Users lock a pipette's volume with a small lever round the plunger. Design the ring that carries it. Heights are from the housing's rim.
- Lock screw: a twelve-sided neck, 13.2 mm across corners at its foot and tapering 0.6° a side, from −4.6 to 3.4. Two snap beads above it hold the ring.
- Housing: 16.1 mm bore, rim 18.6 mm across. A recess in the rim, 3.9 mm deep, has an end wall that must stop the lever after 45° of unlocking. Unlocking is anticlockwise from above; the wall stands 85° that way from the locked lever, and the recess runs 115° back from it.
- Unlocking lifts the ring 0.25 mm. As the lock wears, the ring must be able to come down further than when new.
- Behind, the pipette's hook rises to 0.8 at 12 mm from the axis and about 2.4 at 18 mm.
- The plunger button's head comes down to 7.4.
- Locking takes 250 N mm. Users may lean 100 N on the lever, 15.8 mm from the axis.
- Ethanol wipes, 4 to 40 °C, 50,000 a year.

With the lever reaching 18 mm, locking takes 250/15.8 = 16 N of finger force. The lever starts 2.1 mm above the ring's underside, and the ring is relieved 0.9 mm on that side, because the hook rises beneath them.

A hub 5.5 mm long goes down into the housing, so the twelve-sided socket is almost 8 mm long. Twelve sides let the lever be set in steps of 30° at assembly. The top is dished, which leaves the snap beads within reach for taking the ring off. Under the beads it has 0.25 mm of room.

New, the ring stands 0.9 mm above the rim, and the lever 0.6 mm above the hook. The recess lets a worn lock turn 50° further, which brings the ring down 0.28 mm, so both stay clear.

A lug under the ring ends the unlocking swing. Leaning on the lever puts 1,580/8.7 = 182 N on it, over 1.25 × 2.75 mm, or about 50 MPa. That is near the limit of PC-ABS and has to be tested, as does leaning straight down on the lever. Straight down, 100 N acts 4.8 mm out from the lever's root. On a lever of 6 × 2.3 mm that would be about 120 MPa, over twice what PC-ABS bears. The lever is therefore 8 × 3.5 mm and stands 1.1 mm above the ring, with the dish cut on up through it. With its top edges rounded, the root's section modulus is 14 mm³, so it sees 480/14 = 34 MPa. Unlocked, the lever's top is 6.75 mm above the rim, which leaves 0.65 mm under the button's head. The material is tough and moulds with a good surface for a part that is seen and touched.

CAD program (FreeCAD, mm):

```python
"""Lock ring. Z is 0 on the ring's underside, 0.9 mm above the housing's rim; the lever points to +y."""

import math
import FreeCAD as App
import Part
from FreeCAD import Vector

DRAFT = 0.01  # mm a mm, on long moulded faces
BODY_Z = 169
SEAT_H = 17.5
CAGE_H = 57
RETAINER_H = 22
LOCK_D = 16
LOCK_L = 20.5
LOCK_THREAD = (0, 12.5)
SPLINE_R = 6.6
RING_R = 11
RING_T = 4.5
WING_R = 13.6
LEVER_R = 18
LEVER_W = 8
LEVER_H = 2.1
LEVER_T = 3.5  # bears 100 N straight down
SNAP_ROOM = 0.25  # between the seated ring and the lock screw's beads
LOCK_ROOM = 0.9
LUG_L = 3.9
LUG_FROM = 110
LUG_ARC = 20
CYLINDER_Z = BODY_Z + SEAT_H
RETAINER_Z = CYLINDER_Z + CAGE_H
LOCK_Z = RETAINER_Z + 6
RING_Z = RETAINER_Z + RETAINER_H + 2
DISH_FLOOR = LOCK_Z + LOCK_L - SNAP_ROOM - RING_Z


def post(r, z0, z1):
    """A round boss or hole with draft: radius r at z0, narrowing toward z1."""
    h = abs(z1 - z0)
    return Part.makeCone(r, r - DRAFT * h, h, Vector(0, 0, z0), Vector(0, 0, z1 - z0))


def sector(z, start, angle):
    """A wedge of the lock's stop, from an angle anticlockwise."""
    rim = [Vector(20 * math.cos(math.radians(a)), 20 * math.sin(math.radians(a)), z) for a in (start, start + angle)]
    centre = Vector(0, 0, z)
    return Part.Face(Part.makePolygon([centre, *rim, centre]))


def dodecagon(r, z):
    """A twelve-sided wire with its corners at radius r."""
    angles = [math.radians(15 + 30 * i) for i in range(12)]
    points = [Vector(r * math.cos(a), r * math.sin(a), z) for a in angles]
    return Part.makePolygon(points + points[:1])


def fillet_top(shape, z, radius):
    """Rounds the edges that lie at height z."""
    edges = [e for e in shape.Edges if abs(e.BoundBox.ZMin - z) < 1e-3 and abs(e.BoundBox.ZMax - z) < 1e-3]
    return shape.makeFillet(radius, edges)


hub = RING_Z - LOCK_Z - LOCK_THREAD[1]
x = RING_R ** 2 / WING_R
y = math.sqrt(RING_R ** 2 - x ** 2)

# Lever: a slot from the axis out to LEVER_R
w = LEVER_W / 2
a = Vector(w, w, LEVER_H)
b = Vector(w, LEVER_R - w, LEVER_H)
c = Vector(-w, LEVER_R - w, LEVER_H)
d = Vector(-w, w, LEVER_H)
slot = Part.Wire([
    Part.LineSegment(a, b).toShape(),
    Part.Arc(b, Vector(0, LEVER_R, LEVER_H), c).toShape(),
    Part.LineSegment(c, d).toShape(),
    Part.Arc(d, Vector(0, 0, LEVER_H), a).toShape(),
])
lever = Part.Face(slot).extrude(Vector(0, 0, LEVER_T))
lever = fillet_top(lever, LEVER_H + LEVER_T, 1.8)

lug = post(9.3, 0, -LUG_L).common(sector(-LUG_L, LUG_FROM, LUG_ARC).extrude(Vector(0, 0, LUG_L)))

# Ring with two wings, their sides tangent to the ring and their tips rounded
tip_r = 2
tip_c = WING_R * (1 - tip_r / RING_R)
tip_x = tip_c + tip_r * x / RING_R
tip_y = tip_r * y / RING_R
outline = []
for s in (1, -1):
    outline += [
        Part.Arc(Vector(s * x, s * y, 0), Vector(0, s * RING_R, 0), Vector(-s * x, s * y, 0)).toShape(),
        Part.LineSegment(Vector(-s * x, s * y, 0), Vector(-s * tip_x, s * tip_y, 0)).toShape(),
        Part.Arc(Vector(-s * tip_x, s * tip_y, 0), Vector(-s * (tip_c + tip_r), 0, 0), Vector(-s * tip_x, -s * tip_y, 0)).toShape(),
        Part.LineSegment(Vector(-s * tip_x, -s * tip_y, 0), Vector(-s * x, -s * y, 0)).toShape(),
    ]
part = Part.Face(Part.Wire(outline)).extrude(Vector(0, 0, RING_T))
part = fillet_top(part, RING_T, 0.5)

# clears the rising hook
room = Part.makeBox(2 * WING_R, 12.5, LOCK_ROOM, Vector(-WING_R, RING_R - 12.5 / 2, 0))
part = part.cut(room.cut(Part.makeCylinder(9.4, LOCK_ROOM)))

part = part.multiFuse([lever, lug, post(LOCK_D / 2 - 0.15, 0, -hub)]).removeSplitter()

dish = Part.makeCone(SPLINE_R + 0.3, 9.4, 3.4 - DISH_FLOOR, Vector(0, 0, DISH_FLOOR))
dish = dish.fuse(Part.makeCone(9.4, 10.4, 2.4, Vector(0, 0, 3.4)))  # on up through the lever
part = part.cut(dish)

spline_r = SPLINE_R - 0.05
taper = (hub + 3) * math.tan(math.radians(0.6)) / math.cos(math.radians(15))
spline = Part.makeLoft([dodecagon(spline_r, -hub), dodecagon(spline_r - taper, 3)], True, True)
part = part.cut(spline).removeSplitter()

result = part
Part.show(result)
```
